Five times a year we need an enclosure for an electric aircraft's four 100 V battery circuits, hung between cross members 275 mm apart. From the members' underside and the centreline: M5 threads are at ±156 mm, 305 mm apart fore and aft, heads 1 mm proud, with 90 mm free below, down to some signal wires. The circuits are centred at ±40 and ±120 mm; each has a fuse (40 x 80 x 58 mm) ahead of a contactor (40 x 80 x 70) 20 mm to the left, and a precharger (26 x 60 x 14) ahead of a sensor (22 x 80 x 54) 20 mm to the right. Lugged 9 mm wires pass both ends on these lines, 53 mm down and at the front also 29, and two 3 mm leads, one fused (16 x 32 x 14), leave the rightmost aft, 68 mm down. All these units have two M4 threads underneath: the fuse's at its rear left and front right, 28 mm apart across and 40 along; the others' in line fore and aft, 40 mm apart, or 18 on the lead's fuse. The contents weigh 2.2 kg and see 3.3 g.

Circuits at 100 V ask for an insulating box, and five a year don't pay for a mould, so it is printed in flame-retardant PA12. That also makes the ribs, posts and ears free to shape. Plain PA12 burns on once lit, and a loose lug can get hot enough to light it without blowing the fuse. The grade must be rated V-0 at 2 mm, the thickness of the walls, floor and ribs: a rating won at a thicker wall doesn't cover them.

The box is 336 x 269 mm and 77 mm high, with 2 mm walls, which leaves 3 mm to each cross member. Three full-height ribs part the circuits. The wires come with their lugs on, which would not pass a round hole, so both end walls have slots 10 mm wide, open at the top: the wires are laid in before the lid goes on. The two thin leads have their own holes.

Four ears, 5 mm thick, reach under the cross members. Full, the box weighs about 3 kg, so at 3.3 g each ear takes 24 N at 18 mm, about 5.5 MPa. Corner posts take the lid's screws, and the units are screwed through the floor from below.

The model, in FreeCAD:

```python
"""Power box. Four channels between insulating ribs; the wires, with their lugs on, are laid into slots. The ears are screwed under the two cross members, whose underside is z = 370. x runs to the left from the centreline, y aft from the middle of the front member."""

import FreeCAD as App
import Part
from FreeCAD import Vector

RAIL_W = 30
RAIL_H = 90
RAIL_LOW = 350
MEMBER_H = 70
SEAT_Y = 305
RIVNUT_HEAD = 1
BOX_W = 336
BOX_WALL = 2  # printed in flame-retardant PA12, rated V-0 at this thickness
BOX_Z = 292
BOX_EAR_X = 156
EAR_T = 5
CHANNEL_XS, LINE_X, FUSE_Y, CONTACTOR_Y, CHARGER_FUSE_Y = (-120, -40, 40, 120), 20, 75, 190, 260
WIRE_TAP = 302
WIRE_LOW = 317
POWER_D = 9
TAP_D = 3
RAIL_TOP = RAIL_LOW + RAIL_H
DEEP_LOW = RAIL_TOP - MEMBER_H
BOX_FROM, BOX_TO, BOX_FLOOR = RAIL_W / 2 + 3, SEAT_Y - RAIL_W / 2 - 3, BOX_Z + BOX_WALL
Y = Vector(0, 1, 0)
Z = Vector(0, 0, 1)
BOTH = (1, -1)


def grid(width, length, x=0, y=0):
    return [(x + a * width / 2, y + b * length / 2) for a in BOTH for b in BOTH]


def bar(start, end, width):
    """A round-ended bar in the XZ plane."""
    a, b = Vector(start[0], 0, start[1]), Vector(end[0], 0, end[1])
    along = (b - a).normalize() * (width / 2)
    side = along.cross(Y)
    return Part.Face(Part.Wire([
        Part.LineSegment(a + side, b + side).toShape(),
        Part.Arc(b + side, b + along, b - side).toShape(),
        Part.LineSegment(b - side, a - side).toShape(),
        Part.Arc(a - side, a - along, a + side).toShape()]))


def slab(width, length, height, radius, x, y, z):
    """A block with rounded upright edges, centred on x, y and standing on z."""
    block = Part.makeBox(width, length, height, Vector(x - width / 2, y - length / 2, z))
    return block.makeFillet(radius, [e for e in block.Edges if e.BoundBox.ZLength > height / 2])


def drills(holes):
    """What a list of holes (mouth, direction, diameter, depth) takes away."""
    return [Part.makeCylinder(d / 2, depth + 1, Vector(mouth) - way, way) for mouth, way, d, depth in holes]


BOX_TOP = DEEP_LOW - RIVNUT_HEAD
BOX_MID, BOX_L = (BOX_FROM + BOX_TO) / 2, BOX_TO - BOX_FROM
BOX_EARS = [(side * BOX_EAR_X, y) for side in BOTH for y in (0, SEAT_Y)]
LID_SCREWS = grid(BOX_W - 11, BOX_L - 11, 0, BOX_MID)
FUSE_FEET, SWITCH_FEET, SMALL_FEET = [(14, 20), (-14, -20)], [(0, 20), (0, -20)], [(0, 9), (0, -9)]
BOX_UNITS = [(piece, [(x + line * LINE_X, y) for x in channels], feet) for piece, channels, line, y, feet in (
    ("Precharger", CHANNEL_XS, -1, FUSE_Y, SWITCH_FEET), ("Fuse holder", CHANNEL_XS, 1, FUSE_Y, FUSE_FEET), ("Contactor", CHANNEL_XS, 1, CONTACTOR_Y, SWITCH_FEET),
    ("Current sensor", CHANNEL_XS, -1, CONTACTOR_Y, SWITCH_FEET), ("Charger fuse", CHANNEL_XS[:1], 1, CHARGER_FUSE_Y, SMALL_FEET))]
BOX_SCREWS = [(x + u, y + v) for _, places, feet in BOX_UNITS for x, y in places for u, v in feet]

taps = [((CHANNEL_XS[0] + line * LINE_X, BOX_TO, WIRE_TAP), -Y, TAP_D + 1.5, BOX_WALL + 1) for line in BOTH]
box = slab(BOX_W, BOX_L, BOX_TOP - BOX_Z, 6, 0, BOX_MID, BOX_Z)
box = box.cut(slab(BOX_W - 2 * BOX_WALL, BOX_L - 2 * BOX_WALL, BOX_TOP - BOX_FLOOR, 6 - BOX_WALL, 0, BOX_MID, BOX_FLOOR))
slots = [bar((x, WIRE_LOW), (x, BOX_TOP), POWER_D + 1).extrude(Y * SEAT_Y)
         for x in [x + line * LINE_X for x in CHANNEL_XS for line in BOTH]]
box = box.cut(slots)
posts = [Part.makeCylinder(5, BOX_TOP - BOX_FLOOR, Vector(x, y, BOX_FLOOR)) for x, y in LID_SCREWS]
ribs = [Part.makeBox(BOX_WALL, BOX_L - 2, BOX_TOP - BOX_FLOOR, Vector(x + 2 * LINE_X + 4 - BOX_WALL / 2, BOX_FROM + 1, BOX_FLOOR))
        for x in CHANNEL_XS[:-1]]
box = box.fuse(posts + ribs).removeSplitter()
ears = [slab(19, 30, EAR_T, 4, x, y + (5 if y < BOX_MID else -5), BOX_TOP - EAR_T) for x, y in BOX_EARS]
box = box.fuse(ears).removeSplitter()
box = box.cut(drills(taps + [((x, y, BOX_TOP), -Z, 5.5, EAR_T) for x, y in BOX_EARS] + [((x, y, BOX_TOP), -Z, 2.3, 11) for x, y in LID_SCREWS] + [((x, y, BOX_Z), Z, 4.5, BOX_WALL) for x, y in BOX_SCREWS]))

result = box.removeSplitter()
Part.show(result)
```
